The screw in question locks a tray to its server and stays captive in a sprung knob. Take z outwards from the faceplate's front, in mm, with the knob drawn out.

It enters an M3 × 0.5 thread, 5 deep, that starts behind the 1 mm faceplate. Drawn out, it must not stand behind the faceplate; pushed in by 4, it must hold. It passes a fixed ferrule with a 3.6 bore, widened to 4.3 from z = 0.8 outwards to house the spring. The ferrule's outer end at z = 6, a rim 4.3 inside and 6 outside, must stop the screw after that travel. A return spring, 3.3 inside and 4.1 outside, surrounds the shank and pushes on the screw at z = 10.

The knob has a 5.9 seat from z = 10 to 11.6, then a 5.3 eye to z = 12.4. The screw must stay fast in it under finger torque. A screwdriver should also fit, for a stuck thread. Quantity: 20,000 a year.

Drawn out, the tip may reach z = −1 and no further, so the thread runs from there to z = 4. After 4 mm of travel the screw stands 4 in the server: a 0.5 point and 3.5 of full thread, or seven turns.

I cold-head it from 304 stainless and roll the thread. The shank stays at the blank's 2.7 diameter, which also leaves 0.3 all round inside the spring. The collar is 6.0 across, about 2.2 times the blank, which suits heading. Its underside at z = 10 takes the spring and later bears on the ferrule.

The collar is to be knurled and pressed into the knob's 5.9 seat, so it bites and carries the torque. A 5.2 head fills the eye up to z = 12.4. Its cross recess, 3 across and 1.4 deep, takes a PH1 bit.

The part in CadQuery (millimetres):

```python
"""Thumb screw."""

from math import sqrt
import cadquery as cq

THREAD, PITCH, SCREW_TIP, THREAD_L = 3, 0.5, -1, 5  # M3, into the bay's front
SHANK_D = 2.7  # the thread's blank, which floats inside the spring
KNOB_TOP = 12.4
KNOB_EYE = 5.3
KNOB_SEAT = 5.9
HEAD_D, HEAD_EDGE = KNOB_EYE - 0.1, 0.2
RECESS, RECESS_W, RECESS_CORE, RECESS_H = 3, 0.7, 1.3, 1.4  # takes a PH1 bit (ISO 4757) to its floor
COLLAR_D, HEAD_Z, COLLAR_TOP = KNOB_SEAT + 0.1, 10, 11.6  # knurled, tight in the knob


def cross(span, width, core):
    """The corners of a cross recess; core is the width between its inner corners."""
    root = core / sqrt(2) - width / 2
    arm = [(root, -width / 2), (span / 2, -width / 2), (span / 2, width / 2), (root, width / 2)]
    return [(x * c - y * s, x * s + y * c) for c, s in ((1, 0), (0, 1), (-1, 0), (0, -1)) for x, y in arm]


def screw_head():
    """Half section of the thumbscrew's collar and head, with the cone of its recess."""
    collar, head = COLLAR_D / 2, HEAD_D / 2
    return [(collar, HEAD_Z), (collar, COLLAR_TOP - HEAD_EDGE), (collar - HEAD_EDGE, COLLAR_TOP), (head, COLLAR_TOP),
            (head, KNOB_TOP - HEAD_EDGE), (head - HEAD_EDGE, KNOB_TOP), (RECESS / 3, KNOB_TOP), (0, KNOB_TOP - RECESS_H)]


r, shank, thread_end = THREAD / 2, SHANK_D / 2, SCREW_TIP + THREAD_L
screw = (
    cq.Workplane("XZ")
    .polyline([(0, SCREW_TIP), (r - PITCH, SCREW_TIP), (r, SCREW_TIP + PITCH), (r, thread_end), (shank, thread_end),
               (shank, HEAD_Z), *screw_head()])
    .close()
    .revolve(360, (0, 0), (0, 1))
)

# cross recess with straight wings
recess = (
    cq.Workplane("XY", origin=(0, 0, KNOB_TOP))
    .polyline(cross(RECESS, RECESS_W, RECESS_CORE))
    .close()
    .extrude(-RECESS_H)
)

result = screw.cut(recess)
```
